Each finger of a prosthetic hand is closed by a piston that a lead screw pulls back into the palm. Four per hand make 400 a year.

Datum is the link pin at its front, distances rearward. The pin is 1.97 mm; two links sit on it with 2.7 mm between them. The piston slides 13.7 mm in a 7 mm nylon bore.

An M3 screw enters from behind. Its nut is a barrel of 4.94 × 7.8 mm lying across the axis, parallel to the link pin, 24.2 mm back, and must be free to move 3.7 mm forward in the piston. A spring of 5 mm outside diameter stands on the nut and needs a seat 7.2 mm back. A sensor's tang, 1.5 mm along the axis and 1.2 mm across, reaches in from one side, in the link pin's direction, to 2.75 mm from the axis, 15.7 mm back; it must follow without being twisted.

The pull is 133 N; a knock pushes with 250 N. Parts are greased.

Nearly everything is round or on the axis, so I turn it from 6061-T6 bar at 6.92 mm, 0.08 mm under its bore. A 5.2 mm bore from behind takes spring and screw, and its floor is the spring's seat.

The front is milled to a 2.4 mm blade, which lies between the links with 0.15 mm a side. Its eye is 2.05 mm; 250 N on the pin gives about 53 MPa there.

The nut lies in a cross slot 5 mm wide and 3.7 mm longer than the nut needs. The pull lands on the slot's rear end, where only 1.3 mm of a 0.86 mm wall is left. Taken as a fixed beam, each side sees 66 × 5 / 8 / 0.24 = 170 MPa, against a yield of about 275. That is the weakest place.

The sensor's slot is 1.6 mm along the axis, so little motion is lost, but 3.2 mm across, so a small turn of the piston doesn't load the tang.

CAD program (build123d, mm):

```python
"""Finger piston. Along z from its rear face; the blade is thin in x."""

import math
from build123d import *

LEAD_IN = 0.3
LINK_EYE = 2.05
FOLD, FOLD_SPRING = 3.7, (0.8, 5, 10, 20.3)  # length of the slide; wire, outside, active coils and free length
GUIDES = {"finger": (7, 5), "thumb": (6, 4.6)}
PISTON_PLAY = 0.08
BLADE_W, BLADE_R, NOSE_SLOPE = 2.4, 2.2, (4, 1.5)
NUT_D = 4.5
NUT_AT = 3.8
NUT_SLOT = 5
LEVER_SLOT = (1.6, 3.2, 0.7)
LEVER_AT = {"finger": 12.3, "thumb": 8.9}
PISTONS = {"finger": (28, 6.2, FOLD_SPRING[1] + 0.2, 20.8), "thumb": (17, 2.5, 3.2, 13.7)}  # rear to pin, shoulder to pin, bore and its depth
UP = (0, 0, 1)
RIGHT = (1, 0, 0)
LEFT = (-1, 0, 0)


def belt(discs):
    """The way counter-clockwise round discs (x, y, r), as (start, end, centre, r, sweep) of the arc on each. A negative r is a hollow, 0 a corner."""
    turns = [math.atan2(b[1] - a[1], b[0] - a[0]) - math.acos((a[2] - b[2]) / math.dist(a[:2], b[:2])) for a, b in zip(discs, [*discs[1:], discs[0]])]
    arcs = []
    for (x, y, r), a, b in zip(discs, [turns[-1], *turns], turns):
        sweep = (b - a) % math.tau if r >= 0 else -((a - b) % math.tau)
        arcs.append(((x + r * math.cos(a), y + r * math.sin(a)), (x + r * math.cos(b), y + r * math.sin(b)), (x, y), r, sweep))
    return arcs


def outline(discs):
    arcs, edges = belt([(*d, 0)[:3] for d in discs]), []
    for (start, end, centre, r, sweep), after in zip(arcs, [*arcs[1:], arcs[0]]):
        if abs(r * sweep) > 1e-6:
            edges.append(Edge.make_three_point_arc(start, Vector(centre) + (Vector(start) - Vector(centre)).rotate(Axis.Z, math.degrees(sweep / 2)), end))
        if math.dist(end, after[0]) > 1e-6:
            edges.append(Edge.make_line(end, after[0]))
    return Face(Wire(edges))


def prism(discs, start, end, plane=Plane.XY, mode=Mode.ADD):
    """Extrudes an outline on a plane, from start to end along its normal."""
    extrude(plane.offset(start) * (discs if isinstance(discs, Face) else outline(discs)), end - start, dir=plane.z_dir, mode=mode)


def across(discs, width, mode=Mode.ADD):
    prism(discs, -width / 2, width / 2, Plane.YZ, mode)


def block(x, y, z, mode=Mode.ADD):
    prism([(x[0], y[0]), (x[1], y[0]), (x[1], y[1]), (x[0], y[1])], *z, mode=mode)


def turned(profile, at=(0, 0, 0), along=UP, mode=Mode.ADD):
    """Revolves a profile of (radius, height) about an axis."""
    frame = Plane(at, z_dir=along)
    revolve(Face(Wire.make_polygon([frame.from_local_coords((r, 0, z)) for r, z in profile])), Axis(at, along), mode=mode)


def hole(d, at, along, depth, lead=0.0, point=False):
    """A hole with a lead-in or countersink of that size a side, ending flat or in a drill's point."""
    mouth = [(d / 2 + lead, 0), (d / 2, lead)] if lead else [(d / 2, 0)]
    turned([(0, 0), *mouth, (d / 2, depth), (0, depth + 0.3 * d * point)], at, along, Mode.SUBTRACT)


FOLD_SLOT = [(0, NUT_AT + ahead, NUT_SLOT / 2) for ahead in (0, FOLD)]


def piston_d(kind):
    return GUIDES[kind][0] - PISTON_PLAY


def lever_slot(kind):
    return [(side * (LEVER_SLOT[1] - LEVER_SLOT[0]) / 2, LEVER_AT[kind], LEVER_SLOT[0] / 2) for side in (-1, 1)]


kind = "finger"

(pin, shoulder, bore, depth), (wide, back), r = PISTONS[kind], NOSE_SLOPE, piston_d(kind) / 2
with BuildPart() as piston:
    turned([(0, 0), (r - LEAD_IN, 0), (r, LEAD_IN), (r, pin + BLADE_R), (0, pin + BLADE_R)])
    for side in (-1, 1):
        block(sorted((side * BLADE_W / 2, side * 4)), (-4, 4), (pin - shoulder, pin + 4), Mode.SUBTRACT)
    across([(-wide, -1), (wide, -1), (wide, pin - back), (0, pin, BLADE_R), (-wide, pin - back)], 8, Mode.INTERSECT)
    hole(bore, (0, 0, 0), UP, depth, point=kind == "thumb")
    if kind == "finger":
        across(FOLD_SLOT, 8, Mode.SUBTRACT)
    else:
        hole(NUT_D, (r, 0, NUT_AT), LEFT, 2 * r)
    hole(LINK_EYE, (-BLADE_W / 2, 0, pin), RIGHT, BLADE_W)
    prism(lever_slot(kind), LEVER_SLOT[2], 2 * r, Plane.YZ, Mode.SUBTRACT)

result = piston.part
```
